- Joins the plus of one AA cell to the minus of the next in a toy's battery well. Five per toy: 250,000 a year.
- Datum: midway between the two cell axes, which lie 15 mm apart, at the face away from the cells.
- It slides upward into a slot 14.8 high, moulded in ABS, and must stay there when the cells are out. Draft widens the slot from 26 x 0.6 at its top to 26.4 x 1 at its mouth.
- One cell's plus button, Ø5.1, presses on it.
- At the other cell a coil spring, 4.6 outside and 3.6 inside, is soldered to it and pushes with up to 6 N.
- The same piece must serve with the spring on either side.
- Current: up to 1.7 A.
- Indoor air; it must not tarnish.

At a quarter of a million a year this is a flat blank from a strip die. Brass, 0.4 mm thick, carries the current, takes solder and springs enough to hold itself. Nickel plating keeps the contact faces from tarnishing.

The plate is 26 wide and 14.4 high, with its leading corners drawn in so that it enters the slot. A barb on each edge stands out by 0.2 mm to bite into the plastic. The slot's draft leaves it 26.10 to 26.15 wide there, so the barbs bite by 0.12 to 0.15 mm a side. A slot moulded 0.1 mm too wide and a blank 0.05 mm too narrow together take 0.075 mm a side, which still leaves a bite of about 0.05 mm. Barbs of 0.12 mm would bite by only 0.04 to 0.07 mm; the same errors would leave no bite, and the plate could then drop out when the cells are removed.

Two identical dimples lie on the cell axes, 0.7 mm high and 2 mm across the top. One meets the plus button. The other, 3.4 mm across at its foot, centres the spring for soldering. Since both are alike, the spring can go on either. The drawn-in corners must always enter first: upside down, the barbs sit where the slot is wider and hold poorly. A hole of 1.5 mm lies in the middle.

The model, in CadQuery:

```python
"""Bridge contact."""

import cadquery as cq

CELL_PITCH = 15
STRIP, CONTACT_HALF, CONTACT_HEIGHT, DIMPLE = 0.4, 5.5, 14.4, (2, 0.7)
TAG_HOLE = 1.5  # the diameter of the middle hole, on which the die pilots


def contact_outline(width):
    """A plate with a barb on each edge; it slides toward +y into its rails."""
    x, y = width / 2, CONTACT_HEIGHT / 2
    half = [(x, -y), (x, 1), (x + 0.2, 1.4), (x + 0.2, 3.4), (x - 0.4, y)]
    return half + [(-u, v) for u, v in half[::-1]]


width = CELL_PITCH + 2 * CONTACT_HALF
top, height = DIMPLE

cone = cq.Solid.makeCone(top / 2 + height, top / 2, height)
dimples = (
    cq.Workplane("XY")
    .pushPoints([(-CELL_PITCH / 2, 0), (CELL_PITCH / 2, 0)])
    .eachpoint(lambda loc: cone.moved(loc))
)

plate = (
    cq.Workplane("XY")
    .polyline(contact_outline(width))
    .close()
    .extrude(STRIP)
    .edges("|Z")
    .edges("not(<Y or >Y)")
    .fillet(0.2)
    .edges("|Z")
    .edges("<Y or >Y")
    .fillet(0.5)
)

result = (
    plate.union(dimples.translate((0, 0, STRIP)))
    .cut(dimples)
    .faces("<Z")
    .workplane(origin=(0, 0, 0))
    .hole(TAG_HOLE)
)
```
